Forty-eight of these go into each machine, 240 a year. Each one ends a rope's conduit at an aluminium plate, passes the rope through and takes the conduit's thrust.

The datum is the plate's outer face. The plate is 10 mm thick and will be drilled to suit you. The conduit is 11 mm outside and comes square to the plate. The rope is 4 mm, and on the plate's inner side it may run up to nearly 10 degrees off square. Now and then a rope is drawn out completely, with a fitting on its tail that is 7 mm thick and 13 mm long. That must pass without catching.

The nearest neighbour is 13.8 mm away, centre to centre. The thrust equals the rope's pull, 8.5 kN at most. The stop must not fall out when the rope is slack. Rope grease and some rain will reach it.

The thrust decides the material. Between neighbours 13.8 mm apart the head can only be 13.5 mm across, which leaves a narrow shoulder on the plate: 8,500 N / 65 mm² = 131 MPa. The plate bears that. The conduit's end presses on a still smaller ring inside, about 51 mm² or 167 MPa, so the stop is steel.

A round piece in this number comes straight off a bar lathe, hence free-cutting steel, blackened afterwards.

The head stands 16 mm out of the plate, with an 11.2 mm socket, 12 mm deep, that holds the conduit in line. The shank is 8 mm long and 10.03 mm thick, a press fit in a 10 mm hole, so it stays put when the rope is slack.

The bore is 7.5 mm, and the 7 mm tail fitting slips through. At the plate's inner side it opens in a trumpet of 20 mm radius, which turns through 9.9 degrees, so a rope that runs askew meets no edge. The socket is bored from the other end after parting, with a flat floor, so that the conduit's end bears on the whole ring.

The part in build123d (millimetres):

```python
"""Conduit stop."""

import math
from build123d import *

LEAD_IN = 0.5
FLARE_R, FLARE_W = 20, 0.3  # a hole's mouth is a trumpet of 10 degrees, so that the rope never bears on an edge
CONDUIT_D, STOP_D, STOP_L, STOP_SEAT_D, STOP_BORE_D = 11, 13.5, 16, 10, 7.5  # a released rope's tail ferrule passes through their bores
FLARE_DEPTH = math.sqrt(FLARE_R ** 2 - (FLARE_R - FLARE_W) ** 2)


def stop_section():
    seat, bore, socket = STOP_SEAT_D / 2 + 0.015, STOP_BORE_D / 2, CONDUIT_D / 2 + 0.1
    with BuildSketch(Plane.XZ) as section:
        with BuildLine():
            Polyline((bore + FLARE_W, -8), (seat - LEAD_IN, -8), (seat, LEAD_IN - 8), (seat, 0), (STOP_D / 2, 0), (STOP_D / 2, STOP_L), (socket, STOP_L), (socket, 4), (bore, 4), (bore, FLARE_DEPTH - 8))
            RadiusArc((bore, FLARE_DEPTH - 8), (bore + FLARE_W, -8), -FLARE_R)
        make_face()
    return section.sketch


with BuildPart() as stop:
    revolve(stop_section(), Axis.Z)

result = stop.part
```
